An underwater vehicle's plastic float stands on its deck, and four metal posts run up through it. A cap on each post holds the float down. We need 160 a year.

- The post is 15.9 mm across, with an M6 thread in its top, 17 mm deep.
- The cap rests on a flat seat in the float, 36 mm across, which lies 7 mm below the float's top.
- The post's hole opens to about 23 mm at that seat.
- The post ends 2 mm below the seat. This gap must stay, so that the cap grips the float however the moulding shrinks.
- Upward load: 100 N a cap, from buoyancy.
- It is taken off by hand tools, and lines drag over it: nothing sharp, and no more than 3 mm above the float's top.

A plain disc does the job: 28 mm across, so that it overlaps the 23 mm mouth all round and still drops easily into the 36 mm seat. The bearing ring is about 190 mm², so 100 N presses on the float with only 0.5 MPa. The screw presses harder: as the cap never touches the post, its whole pull goes through this ring. At 6 N·m, usual for an M6 in metal, that is about 5000 N and 26 MPa, where the polyethylene float yields. So tighten it to 1 N·m only, which gives about 830 N and 4.4 MPa, and secure it with thread locker in the post.

It is turned from acetal rod and parted off. Acetal doesn't corrode around the stainless screw, and it won't cut into the softer float.

At 8 mm thick, the disc stands 1 mm above the float's top. The M6 countersunk head lies flush, and more than 4 mm of material remains beneath it to bridge the gap above the post. A 20 mm screw still has 10 mm of thread in the post. The upper rim is rounded to 2 mm so that a line slides over it.

The part in CadQuery (millimetres):

```python
"""Float cap."""

import cadquery as cq

CLEAR = {6: 6.6}  # ISO 273 medium
SINK = 2.24  # ISO 10642 head, in diameters
CAP_D = 28
CAP_H = 8

cap = (
    cq.Workplane("XY")
    .circle(CAP_D / 2)
    .extrude(CAP_H)
    .faces(">Z")
    .edges()
    .fillet(2)
    .faces(">Z")
    .workplane(origin=(0, 0, CAP_H))
    .cskHole(CLEAR[6], SINK * 6, 90)
)

result = cap
```
